Floor of a high-vacuum chamber, air below. Positions (x,y) in mm from its centre.

- On top: glass tube, 300 outside, 7 wall, on a 3 mm rubber ring, 283 to 305; 7.2 kN.
- Deck, 12 below the top: 299 hole, six M4 screws on a 311 circle, from 0°.
- 25.4 feedthroughs, clamping 16 to 22: (0,112), (-72,0), (0,-113), (-113,0), (65,-93), (-62,93), (-86,-78).
- 14.9 sleeves: (-26,-70), (0,-70), (26,-70), (0,70).
- G1/8 gas ports: (81,80), (-96,52).
- ISO-K 63 pump below (91,-10), four M8 screws on 110, from 45°, 11 deep; 96 cage above it.
- M4 from below: (-72,-38), (-88,26), (-56,26), (0,±30).
- M3 from above: (±23,±22), (70,46), (-50,-52).
- M6 earth, below: (104,-88).
- Probe hole in the rim's front edge: (0,162), 6 below the top, 4 across, 10 deep.

40 a year.

Nearly every fitting seals on this plate, so both faces are turned, from 304 plate, which stands bare in vacuum.

The pump's screws set the thickness. Their M8 holes, with tap runout and drill point, go 17.5 mm deep; in 20 mm that leaves 2.5 mm of metal and no leak path. Strength isn't the limit: a solid disc would bend at 1.24 x 0.101 x (146.5/20)² = 7 MPa. The holes raise that, to an estimated 25 MPa.

The rim is 324 mm across and 12 mm thick, so it lies on the deck, and a 298 mm spigot centres it in the deck's hole. Feedthrough holes are 26 mm and sleeve holes 15. Under the pump's 60 mm bore is a recess of 70 x 4.5 mm for its centring ring, and above it a 1 mm seat for the cage. Only the gas threads go through; they seal on the underside.

The model, in FreeCAD:

```python
"""Baseplate. The air presses it up against the glass with 7.2 kN, at 25 MPa between the ports."""

from math import cos, radians, sin

import FreeCAD as App
import Part
from FreeCAD import Vector


def polar(r, angle, about=(0, 0)):
    return (about[0] + r * cos(radians(angle)), about[1] + r * sin(radians(angle)))


def circle_of(count, diameter):
    return [polar(diameter / 2, 360 * k / count) for k in range(count)]


def corners_of(dx, dy):
    return [(i * dx / 2, j * dy / 2) for i in (-1, 1) for j in (-1, 1)]


def pair_of(dx, dy):
    return [(i * dx / 2, i * dy / 2) for i in (-1, 1)]


COARSE = {2: 0.4, 3: 0.5, 4: 0.7, 5: 0.8, 6: 1, 8: 1.25, 10: 1.5, 12: 1.75, 14: 2}  # ISO metric pitches
POINT, TAP_RUNOUT = 0.3, 2  # a drill's point in diameters; the core hole under a blind thread in pitches
G18 = (9.73, 0.907)
ISO63_RECESS = 70
ISO63_DEPTH = 4.5
ISO63_BOLTS = 110
BASE_D, BASE_RIM, BASE_T, SPIGOT_D = 324, 12, 20, 298
BASE_SCREWS, BOND_AT = circle_of(6, 311), (104, -88)
RIM_TAP, CLAW_TAP, PILLAR_TAP, TRAY_TAP, BOND_TAP = 7.2, 13, 9, 8, 10  # depths of its blind threads
PROBE_HOLE = (4, 10)  # in the front of the rim: diameter, depth
PORT_HOLE = 26
POST_AT, SHUTTER_AT, GAUGE_AT = (0, 112), (-72, 0), (-86, -78)
SENSOR_PORT = (0, -113)
PLATE_PORT = (-113, 0)
SIGNAL_PORTS = [(65, -93), (-62, 93)]  # crystal, holder motor
TOP_PORTS = [POST_AT, SHUTTER_AT, SENSOR_PORT, PLATE_PORT, *SIGNAL_PORTS]
GAS_INLETS = [(81, 80), (-96, 52)]  # vent, reactive gas
PUMP_AT, PUMP_BORE = (91, -10), 60
CLAW_ANGLES = (45, 135, 225, 315)
CLAW_SCREWS = [polar(ISO63_BOLTS / 2, a, PUMP_AT) for a in CLAW_ANGLES]
CAGE_D = 96
CAGE_SINK = 1
CAGE_SEAT = CAGE_D + 0.4
SHIELD_SCREWS = [(70, 46), (-50, -52)]
SOURCE_PITCH = 26
PIN_Y = 70
SOURCE_X = [-SOURCE_PITCH, 0, SOURCE_PITCH]
PINS = [*[(x, -PIN_Y) for x in SOURCE_X], (0, PIN_Y)]  # the last is the common
PIN_HOLE = 15
YOKE_FEET = pair_of(0, 60)
TRAY_SCREWS = (46, 44)
PILLARS = [(0, -38), (-16, 26), (16, 26)]
PILLAR_FEET = [(SHUTTER_AT[0] + x, SHUTTER_AT[1] + y) for x, y in PILLARS]
UP, DOWN = Vector(0, 0, 1), Vector(0, 0, -1)


def bore(d, z0, z1, at):
    return [Part.makeCylinder(d / 2, z1 - z0, Vector(x, y, z0)) for x, y in at]


def rod(d, z0, z1, edge):
    """A round bar with both ends chamfered."""
    bar = Part.makeCylinder(d / 2, z1 - z0, Vector(0, 0, z0))
    return bar.makeChamfer(edge, [e for e in bar.Edges if isinstance(e.Curve, Part.Circle)])


def core_of(d):
    """The tap drill."""
    return round(d - COARSE[d] + 0.001, 1)


def drilled(d, depth, mouth, into):
    """A blind hole that ends in the drill's point."""
    hole = Part.makeCylinder(d / 2, depth, mouth, into)
    return hole.fuse(Part.makeCone(d / 2, 0, POINT * d, mouth + into * depth, into))


def blind_thread(d, depth, z, into, at):
    holes = []
    for x, y in at:
        mouth = Vector(x, y, z)
        core = drilled(core_of(d), depth + TAP_RUNOUT * COARSE[d], mouth, into)
        holes.append(Part.makeCylinder(d / 2, depth, mouth, into).fuse(core))
    return holes


under = -BASE_T
plate = rod(BASE_D, -BASE_RIM, 0, 1).fuse(rod(SPIGOT_D, under, 1 - BASE_RIM, 1)).removeSplitter()

holes = bore(PORT_HOLE, under, 0, [*TOP_PORTS, GAUGE_AT])
holes += bore(PIN_HOLE, under, 0, PINS)
holes += bore(G18[0], under, 0, GAS_INLETS)  # G1/8 ports, sealed on the turned underside
holes += bore(PUMP_BORE, under, 0, [PUMP_AT])
holes += bore(CAGE_SEAT, -CAGE_SINK, 0, [PUMP_AT])
holes += bore(ISO63_RECESS, under, under + ISO63_DEPTH, [PUMP_AT])  # ISO 63 port
holes += blind_thread(8, CLAW_TAP, under, UP, CLAW_SCREWS)
holes += blind_thread(6, BOND_TAP, under, UP, [BOND_AT])
holes += blind_thread(4, PILLAR_TAP, under, UP, PILLAR_FEET + YOKE_FEET)
holes += blind_thread(4, RIM_TAP, -BASE_RIM, UP, BASE_SCREWS)
holes += blind_thread(3, TRAY_TAP, 0, DOWN, corners_of(*TRAY_SCREWS) + SHIELD_SCREWS)
# the probe hole's cutter starts 1 mm outside the round rim
holes.append(drilled(PROBE_HOLE[0], PROBE_HOLE[1] + 1, Vector(0, BASE_D / 2 + 1, -BASE_RIM / 2), Vector(0, -1, 0)))

result = plate.cut(holes).removeSplitter()
Part.show(result)
```
